Each end of a toy robot's crankshaft needs a crank that drives one leg. 40,000 a year, two to a robot.

- Shaft end: 2.5 mm diameter with a flat 0.5 mm deep and 3.45 mm long. Both ends' flats face the same way.
- The crank pin sits 4.5 mm from the shaft's axis; the two pins must end up half a turn apart, without measuring.
- Pin: 2 mm diameter, 3.3 mm long, up to a 2.5 mm shoulder 3.5 mm outboard of where the shaft's flat ends.
- Shaft end and pin each have a straight knurl, 1.5 mm long and raised by 0.1 mm across, midway along the length that the crank grips.
- A loose spacer, 4.4 mm across, rubs on the inner side around the shaft.
- The leg swings past the outer side, 0.5 mm away.
- The table comes within 17 mm of the shaft's axis.
- Held legs: 51 mN m, 11.3 N on the pin, up to 3.25 mm out.
- Pressed together by pupils.

One shape has to serve both ends. If the bore's flat faces a quarter turn from the pin hole, turning the disc over for the other end puts its pin opposite. As long as the same side faces the body, the D-shaped bore allows no other angle, and the end of the shaft's flat stops the disc.

I mould it in acetal, 24 mm across and 3.5 mm thick. Solid, it would sink as it cools, so the inner side is hollowed to a 1.5 mm web inside a rim of about 1.5 mm. A 5 mm wide boss joins both holes at full depth and gives the spacer its face. The outer side stays flat for the leg.

The bores are 0.08 mm tight on the plain rods and 0.18 mm on their knurls. If the flat alone carried the 51 N mm, its edge would see 3 × 51 / (1² × 3.45) = 44 MPa, so the press fit has to help, and that needs a test. The lead-in and the 0.3 mm chamfer on the pin's end leave about 2.5 mm of hole to hold the pin. About the middle of that, the pin's load turns with 11.3 × (3.25 + 0.5 + 1.25) = 57 N mm, and presses the hole with about 11.3 / (2 × 2.5) + 6 × 57 / (2 × 2.5²) = 30 MPa, which acetal holds, as it yields near 65 MPa. A slim lead-in at the pin hole leaves a land for the shoulder.

CAD program (CadQuery, mm):

```python
"""Crank disc. The flat face, toward the leg, lies on z = 0. The pin's hole lies on +x and the bore's flat on +y, so two discs face to face have their pins half a turn apart."""

import cadquery as cq

ROD_D = 2.5
ROD_END_D = 2
TIGHT = 0.08
MOUTH, MOUTH_ANGLE = 0.15, 40  # a slim lead-in, which leaves a land for a rod's shoulder
LEAD_IN = 0.3
DRAFT, MOULD_FILLET = 1, 0.5
CRANK_R = 4.5
FLAT_DEPTH = 0.5  # a flat at each end of the crankshaft clocks the disc, and its end stops it
DISC_D, DISC_T, DISC_RIM, DISC_WEB, DISC_HUB_D = 24, 3.5, 1.5, 1.5, 5


disc = (
    cq.Workplane("XY")
    .circle(DISC_D / 2)
    .extrude(DISC_T, taper=DRAFT)
    .copyWorkplane(cq.Workplane("XY", origin=(0, 0, DISC_T)))
    .circle(DISC_D / 2 - DISC_RIM)
    .cutBlind(DISC_WEB - DISC_T, taper=DRAFT)
    .copyWorkplane(cq.Workplane("XY", origin=(CRANK_R / 2, 0, DISC_WEB)))
    .slot2D(CRANK_R + DISC_HUB_D, DISC_HUB_D)
    .extrude(DISC_T - DISC_WEB, taper=DRAFT)
)
disc = disc.faces("|Z").faces("<Z[1]").edges().fillet(MOULD_FILLET)
disc = (
    disc.copyWorkplane(cq.Workplane("XY", origin=(0, 0, DISC_T)))
    .hole(ROD_D - TIGHT)
    .edges(cq.selectors.NearestToPointSelector((0, 0, DISC_T)))
    .chamfer(LEAD_IN)
)
flat = cq.Workplane("XY", origin=(0, ROD_D / 2 - FLAT_DEPTH, 0)).box(
    ROD_D + 2 * LEAD_IN, FLAT_DEPTH + 2 * LEAD_IN, DISC_T, centered=(True, False, False)
)
disc = (
    disc.union(flat)
    .edges(cq.selectors.NearestToPointSelector((0, ROD_D / 2 - FLAT_DEPTH, DISC_T)))
    .chamfer(MOUTH)
)
disc = disc.copyWorkplane(cq.Workplane("YX", origin=(CRANK_R, 0, 0))).cskHole(
    ROD_END_D - TIGHT, ROD_END_D + 2 * MOUTH, MOUTH_ANGLE
)

result = disc
```
